Dry powder leaves a drone's lance through this piece, more than 4 m from the tank outlet's end of the lance. It goes on the front end of a carbon tube, 14 mm outside and 12 mm inside; take that end as datum. When the lance is closed, a lock nut stands 24 mm behind it, and the nozzle must not touch the nut.

Powder clogs in anything narrower than 9 mm. If the outlet is blocked, 12 bar of nitrogen acts on the full 14 mm and tries to push the nozzle off with 185 N. It will be knocked against walls and window frames, close to fires, and every gram at this end makes the lance sag. Production is 100 a year.

Weight at the tip and knocks against walls pull in different directions. I take 6061-T6: far lighter than brass, and tougher than plastic near a fire. It is turned from bar and anodised.

The rear 20 mm is a socket bonded over the tube, which also protects the tube's open end from splitting. It stays 4 mm clear of the lock nut. 185 N on 880 mm² of glue is 0.2 MPa.

In front stands another 20 mm with a straight 10 mm bore. That is a millimetre over the clogging limit, yet narrower than the tube, so the powder speeds up here and leaves as a jet. The nozzle is 18 mm outside, so the front has 4 mm of wall to take the knocks. Its nose tapers slightly over the last 2 mm, so that it has no sharp outer corner.

CAD program (build123d, mm):

```python
"""Nozzle."""

from build123d import *

BOND = 0.1  # a bonded or clamped socket is this much over its tube
LEAD = 0.5  # lead-in chamfer
LANCE_L = 1610
STAGE_D = (22, 18, 14)
STAGE_TO = (1490, 1540, 1590)
GUIDE_IN = 20
GUIDE_WALL = 2


def outline(points, plane=Plane.XY):
    """A face within corners (x, y) or (x, y, radius)."""
    with BuildSketch() as sketch:
        Polygon(*[p[:2] for p in points], align=None)
        for p in points:
            if len(p) > 2:
                fillet(sketch.vertices().sort_by_distance((p[0], p[1], 0))[0], p[2])
    face = sketch.sketch.face()
    return plane * (face if face.normal_at().Z > 0 else -face)


def spin(profile, axis=Axis.Z):
    """Revolves a half section of (radius, place along the axis)."""
    revolve(outline(profile, Plane.XZ) if axis == Axis.Z else outline([(a, r) for r, a in profile]), axis)


def end_fitting(d, bore, length, nose=2):
    """The half section of a fitting that is bonded over a tube of d, which ends at z = 0."""
    r, socket = d / 2 + GUIDE_WALL, (d + BOND) / 2
    return [(bore / 2, 0), (socket, 0), (socket, LEAD - GUIDE_IN), (socket + LEAD, -GUIDE_IN), (r - LEAD, -GUIDE_IN), (r, LEAD - GUIDE_IN), (r, length - nose), (r - 1, length), (bore / 2, length)]


NOZZLE_SECTION = end_fitting(STAGE_D[2], 10, LANCE_L - STAGE_TO[2])

with BuildPart() as nozzle:
    spin(NOZZLE_SECTION)

result = nozzle.part
```
